- Back half of a steering gearbox's case, outdoors in damp and grit; 50,000 a year.
- Datum: the output axis. x runs to the motor, z to the front; the front half meets it at z = 0.
- Output gear's tail: 17.3 mm across at its shoulder (z = -9), tapering 0.6° a side rearward, 11 rpm. A 24 mm shim behind, at z = -28.2, pushes forward with 200 N.
- Fixed gear pins, 4 mm, at (89.7, 11.9) and (77.9, -10.8), feet at z = -6.7. Their gears start at z = 2.5.
- Fixed clutch shaft, 5.7 mm foot, at (45.6, 0) down to z = -25.5. Its foot and those of the pins have a straight knurl, 7 mm long, with crests 0.1 mm proud.
- Motor at (107.8, 0): 27.7 mm can, face at z = -5.5, 10 mm pilot, two M2.5 holes 16 mm apart. Its 8.8 mm pinion must pass.
- Case screws, 3.5 mm, 16 mm long, through 2.5 mm of the front half: (-42.8, ±28.2), (34.5, ±34.3), (115.7, ±15.8). At the last pair the front half's bosses end at z = 21, not at z = 0.
- P-clip for the motor's lead, on a 3.5 mm tapping screw, 13 mm long, at (72, -3); its seat is at z = -30.
- M6 mounting bolts, leaning 30° toward -x as they run forward, through (-25, ±53.5) and (81, ±48.5) at z = 9.6, shared with the front half's ears, which are 3.8 mm thick behind that point.

This piece holds every fixed axis, so all their rear seats belong in one moulding. PP stands damp and grease, and takes tapping screws.

A 2.5 mm plate carries a drum 26 mm deep round the output axis and a hump 19.5 mm deep for the clutch. The bearing bore has the same taper as the tail and 0.3 mm of play. Six ribs tie its boss to the drum, since the 200 N lands on the boss's rear end.

Pins and shaft are pressed into blind seats about 9 mm deep. Only the last 2.8 mm is parallel and 0.04 mm under size; above it the seats widen to 0.09 mm over size at the mouth, so the knurl does most of the holding. The motor drops into a shallow socket, and its 10.1 mm pilot hole lets the pinion through.

At each mounting bolt a leaning pad bears on the front half's ear, so the bolt clamps solid plastic and doesn't bend a gap shut. A tongue 2 mm high locates the front half along most of the seam.

CAD program (CadQuery, mm):

```python
"""Rear half."""

import cadquery as cq
from math import acos, atan2, cos, degrees, hypot, radians, sin, sqrt, tan


def polar(r, angle, start=(0, 0)):
    return start[0] + r * cos(radians(angle)), start[1] + r * sin(radians(angle))


def both_sides(x, y):
    return [(x, y), (x, -y)]


MESH_1, MESH_2, MESH_3, MESH_4 = (0.7, 10, 52, 0.95), (0.8, 12, 52, 1.1), (1, 12, 56, 1.1), (1.25, 14, 59, 1.1)
HUB_D = 8
END_FLOAT = 0.25
FIRST_WHEEL_Z = (2.5, 8.5)
PIN_D = 4
PIN_FOOT = -6.7
KNURL_L = 7  # straight, on the feet of pins and shaft; its crests stand 0.1 proud and bite into the seat
HUB_END = FIRST_WHEEL_Z[0]
PIN_PRESS = 0.04
SEAT_LAND = 2.8


def centres(mesh):
    return mesh[0] * (mesh[1] + mesh[2]) / 2


COLUMN_AT = (0, 0)
CLUTCH_AT = (centres(MESH_4), 0)
SECOND_AT = polar(centres(MESH_3), -18.5, CLUTCH_AT)
FIRST_AT = polar(centres(MESH_2), 62.5, SECOND_AT)
MOTOR_AT = (FIRST_AT[0] + sqrt(centres(MESH_1) ** 2 - FIRST_AT[1] ** 2), 0)
PINS_AT = [FIRST_AT, SECOND_AT]
WALL, RIB, DRAFT, FINE_DRAFT = 2.5, 1.4, 1.5, 0.6
RAKE = 30  # of the column, which lies on the output axis, in the car: the ears lean by it
DRUM_R = 45.3
LOBE_R, LOBE_HALF, LOBE_CORNER = 61.5, 39.5, 6
BODY_R = 45.1
NOSE_X = 95.5
NOSE_R = 37
EDGE_R = 2
INSIDE_R = 0.8
REAR_DRUM_R, REAR_DRUM_H, HUMP_R, HUMP_H = 46.3, 26, 33.5, 19.5
TONGUE = 1.1
TONGUE_H = 2
TONGUE_GAP = (-29, 30)
POST_D, POST_H, POSTS_AT = 5.5, 25, both_sides(MOTOR_AT[0], 25.5)
POST_HOLE_D = 2.4
SCREW_L = 16
SCREW_PILOT = 2.8
SCREW_BOSS_D = 7.6
LOBE_WELLS = (both_sides(-42.8, 28.2), 9.2, WALL)
MIDDLE_WELLS = (both_sides(34.5, 34.3), 8.2, WALL)
NOSE_WELLS = (both_sides(115.7, 15.8), 9, 23.5)
WELLS = (LOBE_WELLS, MIDDLE_WELLS, NOSE_WELLS)
EARS = ((-25, 53.5), (81, 48.5))
EAR_R, EAR_OVER_HOLE = 13.6, 9
EAR_HOLE_L, EAR_HOLE_W = 8, 6.6  # oval and square to the ear, for an M6 bolt with ISO 7089 washers
EAR_T, EAR_GAP, EAR_RAMP = 4.4, 0.3, (-9, 8)  # along the column; where the leaning stretch begins and ends
PAD_D, PAD_X, PAD_H = 13.4, 3.2, 1.2  # round the leaf's hole: it bears on the ear, and stands out behind as a seat
GUSSET_T = 2
AXIS_HEIGHT = EARS[0][1] + EAR_OVER_HOLE
TAIL_SHOULDER = -9
TAIL_FLOAT = 0.2
REAR_BEARING_END = -28
JOURNAL_PLAY = 0.3
TAIL_D = 17
TAIL_PLAY = 0.1
SHIM_T = 1
SHIM_Z = REAR_BEARING_END - TAIL_FLOAT - SHIM_T
TAIL_R = (TAIL_D - TAIL_PLAY) / 2 + (TAIL_SHOULDER - SHIM_Z) * tan(radians(FINE_DRAFT))  # at the shoulder
SHAFT_COLLAR_D = 11
SHAFT_NECK_D = 5.7  # wheel and pinion pass over its knurl
SHAFT_FOOT = -25.5
SHAFT_SEAT = SHAFT_FOOT + KNURL_L + 2
MOTOR_D = 27.7
MOTOR_FACE = -5.5
MOTOR_PILOT_D = 10
MOTOR_SCREW_D = 2.5
MOTOR_SCREW_R = 8
MOTOR_SCREW_ANGLE = 60
MOTOR_HOLES = [polar(MOTOR_SCREW_R, MOTOR_SCREW_ANGLE + turn) for turn in (0, 180)]
MOTOR_SCREWS_AT = [(MOTOR_AT[0] + x, MOTOR_AT[1] + y) for x, y in MOTOR_HOLES]
SOCKET_H, SOCKET_WALL, SOCKET_FLOOR = 4, 2.2, 2.8
GRIP_AT, GRIP_Z = (82, -3), -30  # the P-clip that takes the lead's pull off the tags
GRIP_HOLE_X = 10
GRIP_SCREW_AT = (GRIP_AT[0] - GRIP_HOLE_X, GRIP_AT[1])


def slope(angle):
    return tan(radians(angle))


def posts(places, d, z0, z1, angle=FINE_DRAFT):
    """Round bosses or holes, d across at z0, narrowing toward z1."""
    one = turned((0, z0), (d / 2, z0), (d / 2 - abs(z1 - z0) * slope(angle), z1), (0, z1)).val()
    return cq.Workplane(obj=cq.Compound.makeCompound([one.moved(cq.Location((x, y, 0))) for x, y in places]))


def turned(*profile):
    """A body of revolution about Z from (radius, z) corners."""
    return cq.Workplane("XZ").polyline(list(profile)).close().revolve(360, (0, 0, 0), (0, 1, 0))


def drafted(outline, z0, z1, angle=FINE_DRAFT):
    """The outline at z0, narrowing toward z1."""
    body = outline.extrude(abs(z1 - z0), taper=angle)
    if z1 < z0:
        body = body.mirror("XY")
    solid = cq.Solid.makeSolid(body.val().Shells()[0])
    return cq.Workplane(obj=solid).translate((0, 0, z0))


def rib(a, b, z0, z1, width=RIB):
    return (
        drafted(cq.Workplane().rect(hypot(b[0] - a[0], b[1] - a[1]), width), z0, z1)
        .rotate((0, 0, 0), (0, 0, 1), degrees(atan2(b[1] - a[1], b[0] - a[0])))
        .translate(((a[0] + b[0]) / 2, (a[1] + b[1]) / 2, 0))
    )


def lead_ins(places, d, z, way, size=0.4):
    """Chamfers at the mouths of bores that run from z along way."""
    return posts(places, d + 2 * size + 0.2, z - 0.1 * way, z + (size + 0.1) * way, 45)


def pin_seat(at, d, mouth, floor):
    """A blind seat: parallel at its floor, with draft and a lead-in toward its mouth."""
    way = 1 if mouth > floor else -1
    land = floor + way * SEAT_LAND
    wide = d / 2 + abs(mouth - land) * slope(FINE_DRAFT)
    seat = turned((0, floor), (d / 2, floor), (d / 2, land), (wide, mouth - 0.4 * way), (wide + 0.4, mouth), (0, mouth))
    return seat.translate((at[0], at[1], 0))


def pear(r0, x1, r1):
    """Two circles, on the column and at x1, joined by tangents."""
    lean = degrees(acos((r0 - r1) / x1))
    return (
        cq.Workplane()
        .moveTo(*polar(r0, lean))
        .threePointArc((-r0, 0), polar(r0, -lean))
        .lineTo(*polar(r1, -lean, (x1, 0)))
        .threePointArc((x1 + r1, 0), polar(r1, lean, (x1, 0)))
        .close()
    )


def lobe_outline(inset):
    r, half, corner = LOBE_R - inset, LOBE_HALF - inset, LOBE_CORNER - inset
    y = half - corner  # centre of the rounded corner
    x = -sqrt((r - corner) ** 2 - y ** 2)
    angle = degrees(atan2(y, x))
    return (
        cq.Workplane()
        .moveTo(0, -half)
        .lineTo(0, half)
        .lineTo(x, half)
        .threePointArc(polar(corner, (90 + angle) / 2, (x, y)), polar(r, angle))
        .threePointArc((-r, 0), polar(r, -angle))
        .threePointArc(polar(corner, -(90 + angle) / 2, (x, -y)), (x, -half))
        .close()
    )


def wall_height(x):
    """Half the height of the front half's seam at x."""
    lean = (BODY_R - NOSE_R) / NOSE_X
    return (BODY_R - lean * x) / sqrt(1 - lean ** 2) if x > 0 else max(LOBE_HALF, sqrt(DRUM_R ** 2 - x ** 2))


def drum(r, foot, height, inset):
    """The round drum with its lobe."""
    edge = max(EDGE_R - inset, INSIDE_R)
    barrel = posts([COLUMN_AT], 2 * (r - inset), foot, height + inset, DRAFT).faces("<Z").edges().fillet(edge)
    lobe = drafted(lobe_outline(inset), foot, height + inset, DRAFT).faces("<Z").edges().fillet(edge)
    return barrel.union(lobe)


def rear_form(inset=0):
    """Drum and hump of the rear half."""
    foot = 0 if inset else -WALL
    hump = (
        drafted(pear(REAR_DRUM_R - 0.2 - inset, CLUTCH_AT[0], HUMP_R - inset), foot, inset - HUMP_H, DRAFT)
        .faces("<Z").edges().fillet(max(EDGE_R - inset, INSIDE_R))
    )
    return drum(REAR_DRUM_R, foot, -REAR_DRUM_H, inset).union(hump)


def under_ramp(x, lift):
    """All that lies behind the leaning joint face of the ear at x, raised by lift."""
    start, end = EAR_RAMP
    top = lift + (end - start) * slope(RAKE)
    return (
        cq.Workplane("XZ")
        .polyline([(x - 20, -10), (x + 20, -10), (x + 20, top), (x + end, top), (x + start, lift), (x - 20, lift)])
        .close()
        .extrude(-2 * AXIS_HEIGHT)
    )


def ear_plane(x, hole, lift=EAR_T):
    """The ear's leaning joint face raised by lift, which as a rule is its front; the origin lies on the bolt's axis."""
    front = cq.Plane(
        origin=(x, hole, EAR_T - EAR_RAMP[0] * slope(RAKE)),
        xDir=(cos(radians(RAKE)), 0, sin(radians(RAKE))),
        normal=(-sin(radians(RAKE)), 0, cos(radians(RAKE))),
    )
    return cq.Workplane(front).workplane(offset=(lift - EAR_T) * cos(radians(RAKE)))


def ear_hole(x, hole, back, front):
    """The bolt's hole between two lifts."""
    return ear_plane(x, hole, back).slot2D(EAR_HOLE_L, EAR_HOLE_W).extrude((front - back) * cos(radians(RAKE)))


def leaf_pad(x, hole):
    """The pad through which the bolt clamps ear and leaf as one solid stack"""
    return (
        posts([(x + PAD_X, hole)], PAD_D, 11, -WALL, -1)
        .intersect(under_ramp(x, 0))
        .intersect(ear_plane(x, hole, -WALL - PAD_H).rect(60, 60).extrude(60))
    )


def arch(x, hole, foot):
    centre = hole + EAR_OVER_HOLE - EAR_R
    return (
        cq.Workplane()
        .moveTo(x - EAR_R, centre)
        .lineTo(x - EAR_R, foot)
        .lineTo(x + EAR_R, foot)
        .lineTo(x + EAR_R, centre)
        .threePointArc((x, centre + EAR_R), (x - EAR_R, centre))
        .close()
    )


def leaf_block(x, hole):
    """The rear half's leaf of an upper ear, solid back to the plate."""
    inner, step = x + EAR_R - GUSSET_T - 0.6, x + EAR_RAMP[0] - 1.5
    clear = max(wall_height(step), wall_height(inner), sqrt(REAR_DRUM_R ** 2 - inner ** 2) if inner < 0 else 0) + 0.8
    left, foot, centre = x - EAR_R, wall_height(x - EAR_R) - 1.5, hole + EAR_OVER_HOLE - EAR_R
    leg = cq.Workplane().center((left + step) / 2, (foot + centre) / 2).rect(step - left, centre - foot)
    side = cq.Workplane().center(inner - 20, hole).rect(40, 60)
    return (
        drafted(arch(x, hole, clear), -WALL, 11, 1)
        .intersect(drafted(side, -WALL, 11, 1))
        .union(drafted(leg, -WALL, 11, 1))
        .intersect(under_ramp(x, -EAR_GAP))
    )


def tongue():
    """The rear half's locating tongue"""
    inset = WALL - TONGUE
    gap = (
        cq.Workplane()
        .center(sum(TONGUE_GAP) / 2, 0)
        .rect(TONGUE_GAP[1] - TONGUE_GAP[0], 4 * DRUM_R)
        .extrude(TONGUE_H)
    )
    lobe_inside = lobe_outline(WALL).extrude(TONGUE_H)
    nose = (
        pear(BODY_R - inset, NOSE_X, NOSE_R - inset).extrude(TONGUE_H)
        .cut(gap)
        .cut(lobe_inside)
        .cut(pear(BODY_R - WALL, NOSE_X, NOSE_R - WALL).extrude(TONGUE_H))
    )
    return lobe_outline(inset).extrude(TONGUE_H).cut(gap).cut(lobe_inside).union(nose)


floor, bearing = WALL - REAR_DRUM_H, TAIL_SHOULDER - TAIL_FLOAT
bearing_d = 2 * TAIL_R + JOURNAL_PLAY

# bosses and ribs inside
fittings = (
    posts(LOBE_WELLS[0], SCREW_BOSS_D + 0.4, floor - 1, 0)
    .union(posts(MIDDLE_WELLS[0], SCREW_BOSS_D, floor - 1, 0))
)
for x, y in LOBE_WELLS[0]:
    fittings = fittings.union(rib((x, y), (x, 1.5 * y), floor - 1, -WALL))
fittings = (
    fittings
    .union(posts([CLUTCH_AT], SHAFT_COLLAR_D - 0.5, floor - 1, SHAFT_SEAT))
    .union(posts([SECOND_AT], HUB_D + 1, floor - 1, 0))
)
for angle in range(30, 360, 60):
    fittings = fittings.union(rib(COLUMN_AT, polar(LOBE_R + 2, angle), floor - 1, bearing - 0.5))
fittings = fittings.intersect(rear_form(WALL / 2))

half = (
    cq.Workplane().circle(REAR_DRUM_R).extrude(-WALL)
    .union(lobe_outline(0).extrude(-WALL))
    .union(pear(BODY_R, NOSE_X, NOSE_R).extrude(-WALL))
    .union(rear_form())
    .union(posts([CLUTCH_AT], SHAFT_COLLAR_D + 0.5, 1 - HUMP_H, SHAFT_FOOT - WALL, DRAFT))
)
for ear in EARS:
    one = (
        leaf_block(*ear)
        .cut(under_ramp(ear[0], -WALL))
        .union(leaf_pad(*ear))
        .cut(ear_hole(*ear, -WALL - PAD_H - 1, 1))
    )
    half = half.union(one).union(one.mirror("XZ"))
half = half.cut(rear_form(WALL)).union(fittings).union(tongue())

# Bearing of the output gear, and seats of shaft and pins
half = (
    half
    .union(posts([COLUMN_AT], bearing_d + 2 * WALL, floor - 1, bearing))
    .union(posts([COLUMN_AT], bearing_d + 2 * WALL, floor - 1, REAR_BEARING_END))
    .cut(posts([COLUMN_AT], bearing_d, bearing, REAR_BEARING_END))
    .cut(lead_ins([COLUMN_AT], bearing_d, bearing, -1))
    .cut(pin_seat(CLUTCH_AT, SHAFT_NECK_D - PIN_PRESS, SHAFT_SEAT, SHAFT_FOOT))
    .union(posts(PINS_AT, HUB_D + 0.2, -1, HUB_END - END_FLOAT))
    .union(posts(PINS_AT, HUB_D + 0.2, -1, PIN_FOOT - 2))
)
for at in PINS_AT:
    half = half.cut(pin_seat(at, PIN_D - PIN_PRESS, HUB_END - END_FLOAT, PIN_FOOT))

# Motor seat with its ribs
for end in (*POSTS_AT, (CLUTCH_AT[0] + HUMP_R - WALL / 2, 0)):
    half = half.union(rib(MOTOR_AT, end, -1, MOTOR_FACE - SOCKET_H + 0.5, SOCKET_WALL - 0.4))
for x, y in POSTS_AT:
    half = half.union(rib((x - POST_D, y), (x + POST_D, y), -1, MOTOR_FACE - SOCKET_H + 1, SOCKET_WALL - 0.4))
half = (
    half
    .union(posts([MOTOR_AT], MOTOR_D + 2 * SOCKET_WALL + 0.6, -1, MOTOR_FACE - SOCKET_H, DRAFT))
    .cut(posts([MOTOR_AT], MOTOR_D + 0.5, MOTOR_FACE - SOCKET_H, MOTOR_FACE, 1))
    .cut(posts([MOTOR_AT], MOTOR_D - 1.5, 0, MOTOR_FACE + SOCKET_FLOOR, DRAFT))
    .cut(posts([MOTOR_AT], MOTOR_PILOT_D + 0.1, 0, MOTOR_FACE, 0))
    .cut(lead_ins([MOTOR_AT], MOTOR_PILOT_D + 0.1, MOTOR_FACE, 1, 0.3))
    .cut(posts(MOTOR_SCREWS_AT, MOTOR_SCREW_D + 0.3, 0, MOTOR_FACE, 0))
)

# Posts beside the motor
half = (
    half
    .union(posts(POSTS_AT, POST_D + 0.3, -1, -POST_H))
    .cut(posts(POSTS_AT, POST_HOLE_D, -POST_H, -POST_H / 2 - 1))
    .cut(posts(POSTS_AT, POST_HOLE_D + 0.2, 0, 1 - POST_H / 2))
)

# Screw bosses
half = (
    half
    .union(posts([GRIP_SCREW_AT], SCREW_BOSS_D + 0.2, 1 - HUMP_H, GRIP_Z))
    .cut(posts([GRIP_SCREW_AT], SCREW_PILOT, GRIP_Z, 0.7 - HUMP_H))
    .cut(lead_ins([GRIP_SCREW_AT], SCREW_PILOT, GRIP_Z, 1, 0.5))
    .union(posts(NOSE_WELLS[0], SCREW_BOSS_D, -1, NOSE_WELLS[2] - WALL))
)
for places, _, seat in WELLS:
    half = (
        half
        .cut(posts(places, SCREW_PILOT, seat - WALL, min(seat - SCREW_L - 3, 0)))
        .cut(lead_ins(places, SCREW_PILOT, seat - WALL, -1, 0.5))
    )
half = half.cut(posts(LOBE_WELLS[0], SCREW_PILOT + 1.4, -REAR_DRUM_H, LOBE_WELLS[2] - SCREW_L - 2))

result = half
```
